- Carries the coil connections at the rear of a twelve-coil stator. Datum: top of the end insulator's walls, where it rests.
- Each phase has four coils in series, 90 degrees apart; phases start at 270, 240 and 210 degrees and meet in a star. Links are 0.9 mm wire, rising from the coils below. Pulses reach 560 V.
- Three phase leads (2 mm) and two thermistor leads (1.5 mm) gather at 270 degrees and go rearwards through a brake channel 20 mm wide, from 35 mm radius outwards.
- Three PTC beads (thermistors), 1.8 mm high, lie on the coils at 300, 330 and 0 degrees, 37.7 mm from the axis, and reach up to the datum; the ring holds them down. The thermistor leads start at the first and the last.
- A 66 mm friction disc turns 10 to 15.5 mm above the datum; the leads must never touch it.
- The insulator's outer walls, at 39.7 to 41 mm radius, leave gaps of about 6 mm midway between teeth, at 15 degrees and every 30 on.
- Room: 91 mm bore outside, a 46 mm hub passes inside, screw heads 5.2 mm above.
- Winding heat to 130 °C; varnished afterwards.
- 4,000 a year.

Links of different phases must not meet, so each phase gets its own channel, at 35.8, 33.1 and 30.4 mm radius. The channels are 1.5 mm wide for 0.9 mm wire and parted by 1.2 mm walls. The star links use the free part of the outer channel.

Walls and floor make one injection moulding in PBT-GF30, a flame-retardant grade that insulates and stands the winding's heat. The floor is 1 mm and the walls 2 mm, so the ring stays 2.2 mm below the screw heads. Windows in the floor, about 6 mm long, let each link bend up from its coil.

Leads run in a lane outside the channels and rise through notches open to the rim, so they are laid in, not threaded. At 270 degrees the outer wall climbs to 18 mm, past the disc, and stands between it and the leads. It spans 22 degrees, about 14 mm, and so fits the brake's channel.

Three tapered lugs below drop into gaps between the insulator's walls and set centre and angle.

CAD program (CadQuery, mm):

```python
"""Link ring. Carries the links, the star point and the leads, and holds the PTC beads on their coils."""

import math
import cadquery as cq

FINE_DRAFT = 0.6
SLOTS = 12
YOKE_AT = 39.5
LINK_RING_D, LINK_FLOOR, LINK_WALL_T, LINK_WALL_H, LINK_CHANNEL_W, LINK_LUG = 83, 1, 1.2, 2, 1.5, (1.4, 5.6, 1.6)
PHASES = ((35.8, 270), (33.1, 240), (30.4, 210))  # V, U and W: radius of the channel, angle of the first coil
LINK_SIDE, LINK_WINDOW_L, LINK_LUG_ANGLE = 4, 5.5, 75  # a link leaves its coil so many degrees off the tooth's middle; its window runs that far along the link, and 1 degree the other way
LANE_NOTCHES = ((212, 233), (242, 299), (338, 359))
LEAD_GUARD_ARC, LEAD_GUARD_H = 22, 18  # the outer wall rises between the leads and the friction disc
LEAD_ANGLE = 270


def polar(radius, angle):
    return radius * math.cos(math.radians(angle)), radius * math.sin(math.radians(angle))


def slope(angle):
    return math.tan(math.radians(angle))


def half_section(points):
    """The sketch that a round piece is revolved from; points are (diameter, z)."""
    return cq.Workplane("XZ").polyline([(d / 2, z) for d, z in points]).close()


TOOTH = 360 / SLOTS
LINKS = [(radius, first - 3 * TOOTH * k - LINK_SIDE, first - 3 * TOOTH * (k + 1) + LINK_SIDE) for radius, first in PHASES for k in range(3)]
LINKS += [(PHASES[0][0], -TOOTH * k - LINK_SIDE, -TOOTH * (k + 1) + LINK_SIDE) for k in range(2)]


def sector(inner, outer, start, end):
    """A piece of a ring between two radii and two rising angles."""
    wedge = [(0, 0), polar(2 * outer, start), polar(2 * outer, end), (0, 0)]
    return cq.Sketch().circle(outer).circle(inner, mode="s").polygon(wedge, mode="i")


half = LINK_CHANNEL_W / 2
walls = [PHASES[0][0] + half, *[radius - half - LINK_WALL_T for radius, _ in PHASES]]
lane, top = walls[0] + LINK_WALL_T, LINK_FLOOR + LINK_WALL_H
comb = [(2 * (wall + side * LINK_WALL_T), z) for wall in walls for side, z in ((1, LINK_FLOOR), (1, top), (0, top), (0, LINK_FLOOR))]
ring = half_section([(2 * walls[-1], 0), (LINK_RING_D, 0), (LINK_RING_D, LINK_FLOOR), *comb[:-1]]).revolve(360, (0, 0), (0, 1))

guard = []
for z, draft in ((top, 0), (LEAD_GUARD_H, (LEAD_GUARD_H - top) * slope(FINE_DRAFT))):  # the leads' guard
    arc = LEAD_GUARD_ARC / 2 - math.degrees(draft / lane)
    piece = sector(walls[0] + draft, lane - draft, LEAD_ANGLE - arc, LEAD_ANGLE + arc)
    guard.append(piece.moved(cq.Location(cq.Vector(0, 0, z))))
ring = ring.union(cq.Workplane("XY").placeSketch(*guard).loft())

# lugs between the insulator's walls centre and clock it
length, width, height = LINK_LUG
inset = 2 * height * slope(5)
lug = cq.Workplane("XY").rect(length, width).workplane(offset=-height).rect(length - inset, width - inset).loft()
lug = lug.translate((YOKE_AT + 1, 0, 0))
for k in range(3):
    ring = ring.union(lug.rotate((0, 0, 0), (0, 0, 1), LINK_LUG_ANGLE + 120 * k))

# windows for the links' ends, notches for the leads
windows = []
for radius, start, end in LINKS:
    arc = math.degrees(LINK_WINDOW_L / radius)
    windows += [sector(radius - half, radius + half, a, b) for a, b in ((start - arc, start + 1), (end - 1, end + arc))]
windows += [sector(lane, LINK_RING_D, *notch) for notch in LANE_NOTCHES]
ring = ring.cut(cq.Workplane("XY").placeSketch(*windows).extrude(LINK_FLOOR))

result = ring
```
